- Holds the thrust bearing of an actuator's screw to its rear fork, and centres the gear carrier on the same axis.
- Bearing: 32 mm outside, 15.9 mm wide. Its front face is the datum; rearward is positive. The outer ring must not turn.
- Rear fork: aluminium, M36×1 internal thread from 8.4 to 14.4 mm. A shoulder in it must clamp the outer ring's rear face at 15.9 mm.
- Gear carrier: 35 mm bore, from −1.2 to 2.4 mm, to be held along the axis too.
- A worm wheel turns in front, its face at −4.6 mm. An 18 mm inner ring and a 17 mm spacer turn inside.
- Load: 4000 N pull, forward on the outer ring. Push goes straight to the fork.
- The fork is tightened with 35 N m while the carrier is already in place, so a tool must reach this part.

Bearing seat, fork thread and carrier seat must share one axis, so all three are turned in one chucking, from 11SMnPb30 tube, and then zinc plated.

The seat is 31.99 mm for a light press. A lip with a 27.5 mm bore, 3.6 mm thick, catches the outer ring and takes the pull. The sleeve ends 1 mm short of the ring's rear face, so the fork clamps the ring and not the sleeve.

The thinnest wall is the relief beside the thread, 34.6 mm outside. Full pull alone gives 4000/137 mm² = 29 MPa there. Tightening the fork loads it more: at a friction of 0.1, thread and shoulder take 3.7 N mm per newton of clamping, so 35 N m clamps with 9.5 kN and adds 69 MPa. Together that is about 100 MPa, under half the steel's yield.

The 34.97 mm nose centres the carrier. The carrier is trapped between a 42 mm flange and a snap ring in a groove 1.6 mm wide. The flange lies in the open gap between carrier and fork, and its four slots, 5 mm wide and 3 deep, take a hook spanner. It stops 0.5 mm short of the fork, so the fork can't seat on it first.

The model, in build123d:

```python
"""Bearing retainer. The bearing's sleeve. Its lip takes the pull, its nose centres the carrier, and the rear fork screws over it against the outer ring.
Z runs rearward from the worm wheel's middle, so the bearing's front face lies at Z = 9.6."""

from build123d import *

LEAD_IN = 0.4
RELIEF, RELIEF_DEPTH = 1.5, 0.7  # the grooves that end the fine threads
BEARING_REAR = 25.5
BEARING_WIDTH = 15.9
BEARING_SEAT = 31.99
BEARING_AT = BEARING_REAR - BEARING_WIDTH
FORK_FRONT = 18
NOSE_FRONT, NOSE_D, RETAINER_BORE, RETAINER_THREAD, RETAINER_REAR = 6, 34.97, 27.5, 36, 24.5
FLANGE_D, FLANGE_REAR, SPANNER_SLOTS, SPANNER_SLOT, SPANNER_DEPTH = 42, FORK_FRONT - 0.5, 4, 5, 3  # for a hook spanner DIN 1810 A 40-42
SNAP_GROOVE_D = 34.4
SNAP_GROOVE_WIDTH = 1.6
WEB_FRONT = 8.4
WEB_REAR = 12


def half_section(*points):
    """A profile of (radius, height) points, to revolve about Z."""
    with BuildSketch(Plane.XZ) as profile:
        with BuildLine():
            Polyline(*points, close=True)
        make_face()
    return profile.sketch


def level(z):
    return Plane.XY.offset(z)


bore, seat, nose, groove, flange, r = (d / 2 for d in (RETAINER_BORE, BEARING_SEAT, NOSE_D, SNAP_GROOVE_D, FLANGE_D, RETAINER_THREAD))
neck, ring = r - RELIEF_DEPTH, WEB_FRONT - SNAP_GROOVE_WIDTH
with BuildPart() as retainer:
    revolve(half_section((bore, NOSE_FRONT), (nose - 0.3, NOSE_FRONT), (nose, NOSE_FRONT + 0.3), (nose, ring), (groove, ring), (groove, WEB_FRONT),
                         (nose, WEB_FRONT), (nose, WEB_REAR), (flange, WEB_REAR), (flange, FLANGE_REAR), (neck, FLANGE_REAR),
                         (neck, FLANGE_REAR + RELIEF), (r, FLANGE_REAR + RELIEF), (r, RETAINER_REAR - 0.6), (r - 0.6, RETAINER_REAR),
                         (seat + LEAD_IN, RETAINER_REAR), (seat, RETAINER_REAR - LEAD_IN), (seat, BEARING_AT), (bore, BEARING_AT)), Axis.Z)
    with BuildSketch(level(WEB_REAR)) as slots:
        with PolarLocations(flange, SPANNER_SLOTS):
            RectangleRounded(2 * SPANNER_DEPTH, SPANNER_SLOT, 1.5)
    extrude(slots.sketch, FLANGE_REAR - WEB_REAR, mode=Mode.SUBTRACT)

result = retainer.part
```
